Inside a wheel hub, gear grease must not reach the motor and brake next door. Design the wall between them. Heights are from the hub's mid-plane, gears on the positive side.

The wall turns with the hub's aluminium shell. The shell offers a 179 mm seat from −2.2 to +3.8, with a shoulder at the upper end, and is entered from the motor's side. Through the middle passes the motor's boss, turning 16 times as fast the other way. A 35 × 47 × 5 lip seal runs on it and belongs in this wall.

Screw heads on the rotor reach up to +0.65, out to radius 67. On the gear side, screw heads come down to +4.8 at radius 47 to 55, and gear wheels to +8 from radius 14 outward. It carries no load beyond the seal's drag. The hub gets warm. 80 a year.

There are only 4.15 mm between the two sets of screw heads, so the wall must be thin there and thicker where it holds something. It is turned from aluminium, like the shell round it, so both grow alike when warm.

The web is 2 mm thick, from +1.8 to +3.8. That leaves about 1 mm to the screws on each side. At the edge a rim 6 mm long and 2 thick gives the press fit its length. It is 0.08 mm larger than the seat, and retaining compound makes the joint grease-tight.

In the middle a boss 55 mm across rises to +7, which leaves 1 mm under the gear wheels. Its 47 mm bore is 5.2 long and takes the 5 mm seal. Rim and seal bore are cut in one chucking, so the lip runs true. Full-circle jaws then back the thin web while its other side is faced.

The model, in CadQuery:

```python
"""Hub partition. With its lip seal and the rotor's sealed bearings it keeps motor and brake dry. The gears get 30 g of NLGI 1 EP grease, topped up from outside through a screw hole in the hub's gear-side cover."""

import cadquery as cq

PRESS = 0.04
PARTITION_D, PARTITION_Z, PARTITION_T, PARTITION_RIM, PARTITION_TOP = 179, 1.8, 2, 6, 7
GEAR_SEAL = (35, 47, 5)
CHAMFER = 0.4

PARTITION_FACE, PARTITION_R = PARTITION_Z + PARTITION_T, PARTITION_D / 2
PARTITION_END, PARTITION_BOSS_R = PARTITION_FACE - PARTITION_RIM, GEAR_SEAL[1] / 2 + 4

partition = (
    cq.Workplane("XY", origin=(0, 0, PARTITION_END))
    .circle(PARTITION_R + PRESS)
    .extrude(PARTITION_RIM)
    .faces(">Z")
    .edges()
    .chamfer(CHAMFER)
    # seal boss
    .faces(">Z")
    .workplane()
    .circle(PARTITION_BOSS_R)
    .extrude(PARTITION_TOP - PARTITION_FACE)
    .faces(">Z")
    .edges()
    .chamfer(CHAMFER)
    # recess inside the rim
    .faces("<Z")
    .workplane()
    .circle(PARTITION_R - PARTITION_T)
    .cutBlind(-(PARTITION_Z - PARTITION_END))
    # seal bore
    .faces(">Z")
    .workplane()
    .hole(GEAR_SEAL[1])
    .edges(cq.selectors.RadiusNthSelector(0))
    .edges("<Z")
    .chamfer(CHAMFER)
)

result = partition
```
